Moving table of a ball screw axis. Datum: guide block's middle; z from the axis's underside.

- Block 48 × 82, top z 45.5, four M6 threads 35 square; needs a side datum. Its rail, 23 wide, top z 30.5, runs the whole way beneath.
- Screw 15 mm at z 55.5. Nut body 34 × 35, flange toward +x, four M5 on a 45 circle, 30° off horizontal; oil hole at y -22.5.
- Load face z 88: M6 at x ±30, ±60 and 5 H7 pins at x 0, on y ±45.
- Frame walls 67 apart inside, top z 62.
- A fixed guard runs through: y ±38, top z 85.5, underside 79.5, edges outside y ±33.5 down to 75.
- Grease adapter at the block's -x end: inlet x -57.25, y -27; M4 at x -66.25 and -48.25, y -18; all at z 45.5.
- Grease gun reaches only -y.
- Switch flag: two M3, 20 apart, either side.
- 5,600 N down, 810 N feed.
- 3,000 yearly.

The guard passes through the table, so the load face splits into two ledges joined below it. That shape is constant along x: it is extruded in 6061-T6, sawn, milled and anodised. The screw's way and one grease channel come in the section.

The ledges are 148 mm long and 10.5 wide. Each joins the body through a 9 mm neck. At 2,800 N, 13 mm out, the neck sees about 20 MPa with the grease holes taken off. The body is 64 mm wide, 1.5 mm clear of each frame wall.

The nut's underside would lie at z 38.5, below the block's top, so its seat stands beyond the block, at x 77. The block sits between shoulders 48.1 mm apart, and two M4 set screws press it against the -y one.

Both nipple threads are in the -y ledge. One way drops to the channel and the adapter; the other runs to the nut's oil hole, where a recess holds an O-ring.

CAD program (CadQuery, mm):

```python
"""Carriage."""

import math
import cadquery as cq

AXIS_Z = 55.5  # height of the ball screw
PITCH = {3: 0.5, 4: 0.7, 5: 0.8, 6: 1.0}  # ISO coarse threads
DRILL_POINT = 140
LEAD_IN = 0.4  # chamfer on seats and edges
RAIL_Z = 12.5  # its seat
SEAT_PLAY = 0.1  # rail and block lie against their datum shoulders at -y; this is left at the other
BLOCK_W = 48
BLOCK_L = 82
BLOCK_TOP = RAIL_Z + 33
BLOCK_HOLES = 35
CARRIAGE_L, CARRIAGE_W, CARRIAGE_TOP = 148, 100, 88
LEDGE_W, LEDGE_Z, LEDGE_R = 10.5, 63, 3
NECK_TOP = 72  # floor of the grooves in which the guard's edges run
BODY_W = 64
BODY_BOTTOM, BODY_TOP = 33, 77.5
SCREW_WAY, RELIEF_W, RELIEF_H = 18, 10, 3
SHOULDER_H = 9  # beside the block
PUSH_XS, PUSH_Z = (-BLOCK_HOLES / 2, BLOCK_HOLES / 2), BLOCK_TOP - SHOULDER_H / 2  # M4 set screws press the block to its datum shoulder
TABLE_Y, TABLE_PITCH = 45, 30
TABLE_THREADS = [(i * TABLE_PITCH, side * TABLE_Y) for side in (-1, 1) for i in (-2, -1, 1, 2)]
TABLE_PINS = [(0, side * TABLE_Y) for side in (-1, 1)]
TABLE_THREAD, TABLE_PIN_D, TABLE_PIN_DEEP, TABLE_PIN_EDGE = 12, 5, 8, 0.3  # the threads' depth; the pin holes' diameter, depth and chamfer
FLAG_XS, FLAG_Z, FLAG_THREAD = (-10, 10), 78.5, 6  # M3 for a switch flag
NIPPLE_XS, NIPPLE_Z = (13, 43), 68  # the first feeds the block, the second the nut
NIPPLE_THREAD = 8
BLOCK_SCREWS = [(i * BLOCK_HOLES / 2, j * BLOCK_HOLES / 2) for i in (-1, 1) for j in (-1, 1)]
BLOCK_SCREW_Z = BLOCK_TOP + 17  # under their heads
HOUSING_X = BLOCK_L / 2 + 1  # the nut and its housing begin here
SHOULDER_X = HOUSING_X - RELIEF_W  # the shoulders reach this far each way
GREASE_WAY = 3
PLUG_THREAD = 6
CHANNEL_D, CHANNEL_Y, CHANNEL_Z = 3.2, -27, 49.5
FEED_D, FEED_Y = 3.5, -22.5
DROPS = [(NIPPLE_XS[0], CHANNEL_Y, CHANNEL_Z), (NIPPLE_XS[1], FEED_Y, AXIS_Z)]  # their lower ends
O_RING_SEAT_D = 6.9
O_RING_SEAT = 1.2
CONNECTOR_L = (CARRIAGE_L - BLOCK_L) / 2 - 0.5
CONNECTOR_X = -BLOCK_L / 2 - CONNECTOR_L  # its outer face
CONNECTOR_WAY_X = CONNECTOR_L / 2
CONNECTOR_SCREWS = [(CONNECTOR_WAY_X + way * 9, -18) for way in (-1, 1)]  # M4, up into the carriage
CONNECTOR_THREAD = 12
NUT_D = 34
NUT_L = 45
NUT_FLANGE_T = 10
NUT_PCD = 45
NUT_SCREWS = [(NUT_PCD / 2 * math.cos(math.radians(a)), NUT_PCD / 2 * math.sin(math.radians(a))) for a in (30, 150, 210, 330)]
NUT_THREAD = 12
NUT_X = HOUSING_X + NUT_L - NUT_FLANGE_T  # the flange's seat, a little past the ledges' ends
NUT_BORE_DEEP = NUT_L - NUT_FLANGE_T + 2


def symmetric(half):
    """A section from the corners of its right half, listed upward."""
    return [*half, *[(-u, v) for u, v in reversed(half)]]


def point_length(d):
    return d / 2 / math.tan(math.radians(DRILL_POINT / 2))


def drilled_depth(size, thread):
    """Core holes go three pitches past the thread."""
    return thread + 3 * PITCH[size]


def drilled(d, depth):
    """A blind hole from z = 0 down, with its drill point."""
    return (
        cq.Workplane("XZ")
        .polyline([(0, 0), (0, -depth - point_length(d)), (d / 2, -depth), (d / 2, 0)])
        .close()
        .revolve(360, (0, 0, 0), (0, 1, 0))
    )


def tapped(size, thread, depth=None):
    """A blind thread from z = 0 down, in its core hole."""
    core = drilled(size - PITCH[size], depth or drilled_depth(size, thread))
    return core.union(cq.Workplane("XY").circle(size / 2).extrude(-thread))


def lead_in(d, edge=LEAD_IN):
    """The chamfer at the mouth of a bore, from z = 0 down."""
    return (
        cq.Workplane("XZ")
        .polyline([(0, 0), (0, -edge), (d / 2, -edge), (d / 2 + edge, 0)])
        .close()
        .revolve(360, (0, 0, 0), (0, 1, 0))
    )


def placed(tool, face, points=((0, 0),)):
    """Copies of a tool at points on a workplane, going in against its normal."""
    return face.pushPoints(list(points)).eachpoint(lambda loc: tool.val().moved(loc), True)


def cross_depth(y):
    """A nipple's cross hole ends just past the drop hole at y."""
    return CARRIAGE_W / 2 + y + GREASE_WAY / 2


end, side = CARRIAGE_L / 2, CARRIAGE_W / 2
body = BODY_W / 2

section = symmetric([
    (body, BODY_BOTTOM),
    (body, LEDGE_Z),
    (side, LEDGE_Z),
    (side, CARRIAGE_TOP),
    (side - LEDGE_W, CARRIAGE_TOP),
    (side - LEDGE_W, NECK_TOP),
    (body, NECK_TOP),
    (body, BODY_TOP),
])
carriage = (
    cq.Workplane("YZ", origin=(-end, 0, 0))
    .polyline(section)
    .close()
    .extrude(end + NUT_X)
    .edges("|X")
    .filter(lambda e: abs(e.Center().y) < body + 1 and e.Center().z < LEDGE_Z + 1)
    .fillet(2)
    .edges("|X")
    .filter(lambda e: NECK_TOP - 1 < e.Center().z < BODY_TOP + 1)
    .fillet(1)
    .edges("|X")
    .filter(lambda e: abs(e.Center().y) > side - 1 and e.Center().z < LEDGE_Z + 1)
    .fillet(0.5)
)

# round outer corners of the ledges; the body runs on to the nut's flange
outline = (
    cq.Workplane("XY")
    .rect(CARRIAGE_L, CARRIAGE_W)
    .extrude(CARRIAGE_TOP)
    .edges("|Z")
    .fillet(LEDGE_R)
    .union(cq.Workplane("XY").box(NUT_X, BODY_W, CARRIAGE_TOP, centered=(False, True, False)))
)
carriage = carriage.intersect(outline).faces(">Z").edges().chamfer(LEAD_IN)

# the screw's way and the grease channel
carriage = carriage.cut(
    cq.Workplane("YZ", origin=(-end, 0, AXIS_Z)).circle(SCREW_WAY / 2).extrude(end + NUT_X)
).cut(
    cq.Workplane("YZ", origin=(-end, CHANNEL_Y, CHANNEL_Z)).circle(CHANNEL_D / 2).extrude(end + NUT_X)
)

# seat of the block between two shoulders
half, edge = (BLOCK_W + SEAT_PLAY) / 2, BLOCK_TOP - SHOULDER_H
seat = symmetric([(side, BODY_BOTTOM - 1), (side, edge), (half + LEAD_IN, edge), (half, edge + LEAD_IN), (half, BLOCK_TOP)])
carriage = carriage.cut(
    cq.Workplane("YZ", origin=(-end, SEAT_PLAY / 2, 0)).polyline(seat).close().extrude(end + HOUSING_X)
)
for x, length in ((-SHOULDER_X, end), (HOUSING_X, RELIEF_W)):  # the shoulders stop short of connector and housing
    carriage = carriage.cut(
        cq.Workplane("XY", origin=(x - length, 0, edge)).box(length, CARRIAGE_W, SHOULDER_H, centered=(False, True, False))
    )

# the screw's way opens over the block
relief_l = 2 * (end + HOUSING_X - RELIEF_W / 2) + RELIEF_W
carriage = carriage.cut(
    cq.Workplane("XY", origin=(-end, 0, BLOCK_TOP)).slot2D(relief_l, RELIEF_W).extrude(RELIEF_H)
)

carriage = (
    carriage.copyWorkplane(cq.Workplane("XY", origin=(0, 0, BODY_TOP)))
    .pushPoints(BLOCK_SCREWS)
    .cboreHole(6.6, 11, BODY_TOP - BLOCK_SCREW_Z)
)
carriage = carriage.cut(
    cq.Workplane("XZ", origin=(0, body, 0))
    .pushPoints([(x, PUSH_Z) for x in PUSH_XS])
    .circle(4 / 2)
    .extrude((BODY_W - BLOCK_W) / 2)
)

# seat of the nut, H7
nut_face = cq.Workplane("YZ", origin=(NUT_X, 0, AXIS_Z))
carriage = (
    carriage.cut(nut_face.circle(NUT_D / 2).extrude(-NUT_BORE_DEEP))
    .cut(placed(lead_in(NUT_D), nut_face))
    .cut(placed(tapped(5, NUT_THREAD), nut_face, NUT_SCREWS))
    # grease way to the flange, between two of its screws
    .cut(placed(drilled(FEED_D, NUT_X - NIPPLE_XS[1]), nut_face, [(FEED_Y, 0)]))
    .cut(nut_face.pushPoints([(FEED_Y, 0)]).circle(O_RING_SEAT_D / 2).extrude(-O_RING_SEAT))
)

table = cq.Workplane("XY", origin=(0, 0, CARRIAGE_TOP))
carriage = (
    carriage.cut(placed(tapped(6, TABLE_THREAD), table, TABLE_THREADS))
    .cut(placed(drilled(TABLE_PIN_D, TABLE_PIN_DEEP), table, TABLE_PINS))  # H7
    .cut(placed(lead_in(TABLE_PIN_D, TABLE_PIN_EDGE), table, TABLE_PINS))
)

for way in (-1, 1):
    flag_face = cq.Workplane(cq.Plane(origin=(0, way * side, FLAG_Z), xDir=(1, 0, 0), normal=(0, way, 0)))
    carriage = carriage.cut(placed(tapped(3, FLAG_THREAD), flag_face, [(x, 0) for x in FLAG_XS]))

for x, y, z in DROPS:  # each nipple's cross hole and its drop hole
    carriage = carriage.cut(
        placed(tapped(6, NIPPLE_THREAD, cross_depth(y)), cq.Workplane("XZ", origin=(x, -side, NIPPLE_Z)))
    ).cut(
        placed(tapped(4, PLUG_THREAD, BODY_TOP - z), cq.Workplane("XY", origin=(x, y, BODY_TOP)))
    )

for x, toward in ((-end, -1), (NUT_X, 1)):  # plugs at the channel's ends
    channel_end = cq.Plane(origin=(x, CHANNEL_Y, CHANNEL_Z), xDir=(0, toward, 0), normal=(toward, 0, 0))
    carriage = carriage.cut(placed(tapped(4, PLUG_THREAD), cq.Workplane(channel_end)))

# seen from below, y is reversed
below = cq.Workplane(cq.Plane(origin=(CONNECTOR_X, 0, BLOCK_TOP), xDir=(1, 0, 0), normal=(0, 0, -1)))
carriage = carriage.cut(
    placed(drilled(GREASE_WAY, CHANNEL_Z - BLOCK_TOP), below, [(CONNECTOR_WAY_X, -CHANNEL_Y)])  # the channel's outlet
).cut(
    placed(tapped(4, CONNECTOR_THREAD), below, [(x, -y) for x, y in CONNECTOR_SCREWS])
)

result = carriage
```
